Design the track on which a conveyor chain's rollers climb from the trough's lower bend to the discharge. There is one along each wall.

Sizes are from the trough's tail (y), underside (z) and centre (x). The floor's upper face climbs at 30°, turns at radius 86 near y 720 and runs level at z 243 until y 1062, where it bends down. The wall's inner face is at x 112.

Rollers 15.9 in diameter run from x 97.8 to 105.2 and may drift 1.5 mm. Blades sit 279 mm apart along the chain and reach out to x 94, with their edges 13 mm below the rollers' centres, and should clear the floor by about 1 mm. The chain's path has its lower corner at y 300, z 17. Up to 65 mm beyond it, measured up the slope, a bar holds the chain down, and nothing may lie beneath the rollers.

In a jam one chain may pull 1200 N, which presses 2 × 1200 × sin 15° = 620 N onto the upper bend. The chain also runs backwards, then slack. Chips and coolant are everywhere. Yearly: 600, two per machine.

Flat bar of 15 × 6 in S355, bent once to the floor's upper bend, makes the whole track in one piece. Its 6 mm puts the rollers' centres 13.9 mm above the floor, so the blades clear it by about 0.9. The bar rests on the floor along its full length. The 620 N at the bend therefore goes straight down into the floor and doesn't bend the bar.

It reaches from the wall to x 97, under the rollers' full width, or all but 0.7 mm of it when the chain drifts. The blades still pass 3 mm away, or 1.5 with the drift.

The bar starts 70 mm up the slope from the lower corner, clear of the stretch where the chain is held down. It stops at y 1060, just before the floor turns down.

Both ends are bevelled at 30°, down to 0.5 mm. A slack chain sinks only about 1 mm at its blades, but between them its rollers can sink 6 mm, down to the floor. There they meet the slope 7.9 × (1 − cos 30°) = 1.1 mm up, above its 0.5 mm edge, and roll up. The rail is welded to the wall.

The model, in OpenSCAD:

```openscad
// Carry rail. Here x = 0 is the middle of the bar's width, which lies 104.5 from the trough's centre; y and z are the trough's.

$fn = 360;

CORNER = 2;
WALL = 3;
HEAD_FLOOR = 240;
FLOOR_BEND_Y = 305;
FLOOR_ANGLE = 30;
DISCHARGE_Y = 1062;
ROLLER = 15.88;
RAIL_WIDTH = 15;
RAIL = 6;
// the rail starts so far up the slope from the lower corner of the chain's path, and both its ends are bevelled
RAIL_BREAK = 70;
RAIL_BEVEL = 30;
RAIL_LAND = 0.5;
RAMP = 25;
RIDE = ROLLER / 2 + 0.1;
LOW_RUN = WALL + RAIL + RIDE;
HIGH_RUN = HEAD_FLOOR + LOW_RUN;
KNEE_R = 100;

function step(point, heading, length) = point + length * [cos(heading), sin(heading)];

// How far a corner of that angle shifts along its legs for each millimetre of offset.
function mitre(angle) = tan(angle / 2);

function reversed(points) = [for (i = [len(points) - 1 : -1 : 0]) points[i]];

LOW_BEND = [FLOOR_BEND_Y - LOW_RUN * mitre(FLOOR_ANGLE), LOW_RUN];
HIGH_BEND = [LOW_BEND[0] + (HIGH_RUN - LOW_RUN) / tan(FLOOR_ANGLE), HIGH_RUN];
KNEE_CENTRE = HIGH_BEND + [KNEE_R * mitre(FLOOR_ANGLE), -KNEE_R];
RAIL_R = KNEE_R - RIDE - RAIL / 2;  // knee radius at the middle of the rail

// The rising and level line beside the track that rounds the knee at radius r.
function carry_line(r) =
    let (steps = ceil($fn * FLOOR_ANGLE / 360))
    concat(
        [step(step(LOW_BEND, FLOOR_ANGLE, RAIL_BREAK), FLOOR_ANGLE + 90, r - KNEE_R)],
        [for (i = [0 : steps]) step(KNEE_CENTRE, 90 + FLOOR_ANGLE * (1 - i / steps), r)],
        [[DISCHARGE_Y - CORNER, KNEE_CENTRE[1] + r]]
    );

// Cuts the upper side of a rail's end down to the land.
module bevel(end, way, slope) {
    rise = RAIL - RAIL_LAND;
    translate(step(end, way + 90, RAIL / 2 - rise))
        rotate(way + slope)
            translate([-RAMP / 2, 0])
                square([RAMP, RAIL]);
}

// Flat bar, rolled to the track and welded on edge to a wall in the welding fixture.
module rail() {
    middle = carry_line(RAIL_R);
    rotate([90, 0, 90])
        linear_extrude(RAIL_WIDTH, center = true)
            difference() {
                polygon(concat(
                    carry_line(RAIL_R - RAIL / 2),
                    reversed(carry_line(RAIL_R + RAIL / 2))
                ));
                bevel(middle[0], FLOOR_ANGLE, RAIL_BEVEL);
                bevel(middle[len(middle) - 1], 0, -RAIL_BEVEL);
            }
}

rail();
```
